We need a guard that keeps the four propellers of a 60 g quadcopter off walls, and off the floor when it lies upside down. The owner takes it off by hand, after the propellers.

Measure from the centre of the craft, at the height of the shoulders the guard stands on. At (±32, ±33) mm a round turret rises 5 mm from each shoulder, Ø10.5 at its foot and Ø10.4 at its top. On its +y and -y sides it has a window 2.7 mm wide, from the shoulder up to 1.7 mm. A motor of Ø8.5 lies behind the windows. The shoulder is flat to Ø12 round the turret. Toward the craft's centre the arm then rises 0.6 mm above it. On the side away from the centre, 8.3 mm from the turret's axis, a Ø3 lamp stands 1.4 mm above it.

The propellers are 56 mm across. Their blades sweep between 7 and 10 mm above the shoulders, and their Ø3.8 hubs end at 10.5 mm. The whole craft may measure 145 x 145 mm.

Expect drops from 1 m, about 0.6 J, on any corner. Yearly need: 200,000.

The guard must bend in a crash and spring back, and its snaps must work many times. I mould it in PA6 as one piece.

The rim follows four lobes of 32.4 mm radius, joined by narrow waists. It is 1.2 mm thick and 3 mm high, level with the blade tips and 3.2 mm outside them. Four bumpers rise to 11.9 mm, 1.4 mm above the hubs, so the craft rests on them when inverted. The guard measures 128.8 x 130.8 mm.

Eight spokes pass below the blades and taper from 1.8 to 1.2 mm in width. Gussets join them to the rim.

Each collar has a 10.7 mm bore and two barbs of 0.3 mm for the windows. Their backs lie at 25° to the axis, so a firm pull releases them. Barbs spread a collar into an oval. The four ribs that centre it therefore sit 36° to each side of them, where it stays nearly round.

The model, in build123d:

```python
"""Guard. Rim with bumpers and waist webs, eight spokes on gussets, four collars.
z = 0 is the floor under the standing craft; the shoulders lie at z = 27.5 (COLLAR_Z)."""

import math
from build123d import *

MOTOR_X, MOTOR_Y = 32, 33
CORNERS = {"front left": (-1, -1), "front right": (-1, 1), "rear right": (1, 1), "rear left": (1, -1)}
CAN_TOP = 31.5
WALL, DRAFT = 1, 2
COLLAR_Z = 27.5
TURRET_D = 10.4
TURRET_TOP = CAN_TOP + WALL
CATCH_Z = 29.2
LOBE_R, WAIST_R, RIM_T, RIM_H, RIM_Z, RIM_DRAFT = 32.4, 4, 1.2, 3, 33.6, 1
COLLAR_D, COLLAR_BORE = 12, 10.7
COLLAR_TOP, COLLAR_HOLE_D, NOTCH_ARC = 33.3, 8, 44
BARB, BARB_ARC, BARB_BACK = 0.3, 18, 25  # under each notch; the back's angle from the axis lets a hand pull the guard off
COLLAR_RIB_AT = 36  # degrees to each side of a barb
SPOKE = [(5.3, 1.4, 29.9, 1.8, 2.3), (11.5, 1.2, 30.2, 1.6, 2), (18, 0.3, 30.6, 1.4, 1.8), (25, -1.3, 31.1, 1.3, 1.7), (31.6, -3.5, 31.7, 1.2, 1.8)]
GUSSET_TOP, GUSSET_FOOT, GUSSET_Z = 5.6, 2.4, 30.7
BUMPER = [(-5.8, 0), (-4.2, 2), (-2, 2), (-1.2, 2.8), (3.4, 2.8), (5.6, 0)]  # outline above the rim
LIP_L, LIP_OUT, LIP_H = 12, 0.8, 1.4
WEB_OUT, WEB_T, PIP_D = 1.4, 1.2, 1.6
MOTORS = [Pos(sx * MOTOR_X, sy * MOTOR_Y) for sx, sy in CORNERS.values()]
UP = (Align.CENTER, Align.CENTER, Align.MIN)


def lean(height, angle=DRAFT):
    return height * math.tan(math.radians(angle))


def sectors(profile, arc):
    """Two opposite sectors of a ring with this (radius, z) profile, toward +y and -y."""
    with BuildPart() as sector:
        with BuildSketch(Plane.XZ):
            Polygon(*profile, align=None)
        revolve(axis=Axis.Z, revolution_arc=arc)
    return [Rot(0, 0, turn - arc / 2) * sector.part for turn in (90, 270)]


def waists():
    """Centre of each waist's curve, and the angle at which it opens."""
    along, across = (a + math.sqrt((LOBE_R + WAIST_R) ** 2 - b ** 2) for a, b in ((MOTOR_X, MOTOR_Y), (MOTOR_Y, MOTOR_X)))
    return [Rot(0, 0, angle) * Pos(across if angle % 180 else along, 0) for angle in (0, 90, 180, 270)]


def guard_outline(inset, z):
    """Four lobes and four waists, inset from the rim's outer face."""
    lobes = [Vector(sx * MOTOR_X, sy * MOTOR_Y, z) for sx, sy in ((1, 1), (-1, 1), (-1, -1), (1, -1))]
    bays = [place.position + Vector(0, 0, z) for place in waists()]
    touch = lambda lobe, bay: lobe + (bay - lobe).normalized() * (LOBE_R - inset)
    flat = lambda v: Vector(v.X, v.Y).normalized()
    edges = []
    for k, (lobe, bay) in enumerate(zip(lobes, bays)):
        edges.append(Edge.make_three_point_arc(touch(lobes[k - 1], bay), bay - flat(bay) * (WAIST_R + inset), touch(lobe, bay)))
        edges.append(Edge.make_three_point_arc(touch(lobe, bay), lobe + flat(lobe) * (LOBE_R - inset), touch(lobe, bays[(k + 1) % 4])))
    return Face(Wire(edges))


def mirrored(shapes):
    """Shapes of the rear right lobe, and their mirror images in the other three."""
    half = [*shapes, *(s.mirror(Plane.XZ) for s in shapes)]
    return [*half, *(s.mirror(Plane.YZ) for s in half)]


def barb_profile():
    """(radius, z) of a collar's barb, from the foot of its lead-in to the top of its back, which bears under the window in the turret"""
    edge, wall = TURRET_D / 2 + 0.03, COLLAR_BORE / 2 + 0.1
    back = lambda r: (r, CATCH_Z + (r - edge) / lean(1, BARB_BACK))
    tip = back(edge - BARB)
    return [(wall, COLLAR_Z + 0.1), (tip[0], tip[1] - 0.15), tip, back(wall)]


lobe, tall, rim_top = Pos(MOTOR_X, MOTOR_Y), RIM_H + max(z for _, z in BUMPER), RIM_Z + RIM_H
spoke_angle = math.degrees(math.atan2(SPOKE[-1][1], SPOKE[-1][0]))
with BuildPart() as collar:
    with BuildSketch(Plane.XZ):
        r, hole, bore, part_z = COLLAR_D / 2, COLLAR_HOLE_D / 2, COLLAR_BORE / 2, SPOKE[0][2]
        roof = TURRET_TOP + 0.1
        Polygon((bore + 0.06, COLLAR_Z), (r - 0.04, COLLAR_Z), (r, part_z), (r - 0.05, COLLAR_TOP - 0.3), (r - 0.35, COLLAR_TOP), (hole, COLLAR_TOP),
                (hole + 0.05, roof), (bore, roof), align=None)
    revolve(axis=Axis.Z)
    add(sectors([(hole - 0.5, roof - 0.2), (bore + 0.01, roof - 0.2), (bore + 0.01, COLLAR_TOP), (hole - 0.5, COLLAR_TOP)], NOTCH_ARC), mode=Mode.SUBTRACT)
    add(sectors(barb_profile(), BARB_ARC))
    with Locations((0, 0, CATCH_Z - 0.7)):  # ribs centre it where it stays round as the barbs spread it
        for side in (1, -1):
            with PolarLocations(TURRET_D / 2 + 0.05 + 0.3, 2, 90 + side * COLLAR_RIB_AT):
                Cylinder(0.3, roof - CATCH_Z + 0.7, align=UP)
with BuildPart() as spoke:
    for x, y, z, width, height in SPOKE:
        with BuildSketch(Plane((x, y, z), x_dir=(0, 1, 0), z_dir=(1, 0, 0))):
            RectangleRounded(width, height, 0.4)
    loft()
with BuildPart() as gusset:
    with BuildSketch(Plane.XY.offset(GUSSET_Z)):
        Circle(LOBE_R)
        Circle(LOBE_R - RIM_T, mode=Mode.SUBTRACT)
    extrude(amount=RIM_Z - GUSSET_Z)
    with BuildSketch(Plane.YZ):
        Polygon((-GUSSET_FOOT / 2, GUSSET_Z), (GUSSET_FOOT / 2, GUSSET_Z), (GUSSET_TOP / 2, RIM_Z), (-GUSSET_TOP / 2, RIM_Z), align=None)
    extrude(amount=LOBE_R + 1, mode=Mode.INTERSECT)
with BuildPart() as lip:
    with BuildSketch(Plane.XZ):
        Polygon((LOBE_R - 0.6, RIM_Z), (LOBE_R + LIP_OUT, RIM_Z), (LOBE_R + LIP_OUT - 0.1, RIM_Z + LIP_H), (LOBE_R - 0.6, rim_top - 0.2), align=None)
    revolve(axis=Axis.Z, revolution_arc=math.degrees(LIP_L / LOBE_R))
with BuildPart() as bumper:
    with BuildSketch(Plane.YZ.offset(LOBE_R - 3)):
        Polygon(*[(y, rim_top + z) for y, z in reversed(BUMPER)], align=None)
    extrude(amount=4)
with BuildPart() as web:
    with BuildSketch(Plane.XY.offset(RIM_Z)):
        Circle(WAIST_R + 0.3)
        with Locations((WEB_OUT + 0.4, 0)):
            Circle(WAIST_R + 0.4, mode=Mode.SUBTRACT)
        with Locations((WEB_OUT - WAIST_R, 0)):
            Circle(PIP_D / 2)
    extrude(amount=WEB_T)
with BuildPart() as above_rim:
    with Locations((0, 0, rim_top)):
        Box(140, 140, tall, align=UP)
    add(mirrored([lobe * Rot(0, 0, 45) * bumper.part]), mode=Mode.SUBTRACT)
with BuildPart() as guard:
    extrude(guard_outline(0, RIM_Z), amount=tall, dir=(0, 0, 1), taper=RIM_DRAFT)
    extrude(guard_outline(RIM_T, RIM_Z), amount=tall, dir=(0, 0, 1), taper=-RIM_DRAFT, mode=Mode.SUBTRACT)
    add(above_rim.part, mode=Mode.SUBTRACT)
    add(mirrored([lobe * Rot(0, 0, 45 - math.degrees(LIP_L / LOBE_R) / 2) * lip.part]))
    add([place * web.part for place in waists()])
    add(mirrored([lobe * Rot(0, 0, turn + spoke_angle) * gusset.part for turn in (0, 90)]))
    add(mirrored([lobe * Rot(0, 0, turn) * spoke.part for turn in (0, 90)]))
    add([place * collar.part for place in MOTORS])

result = guard.part
```
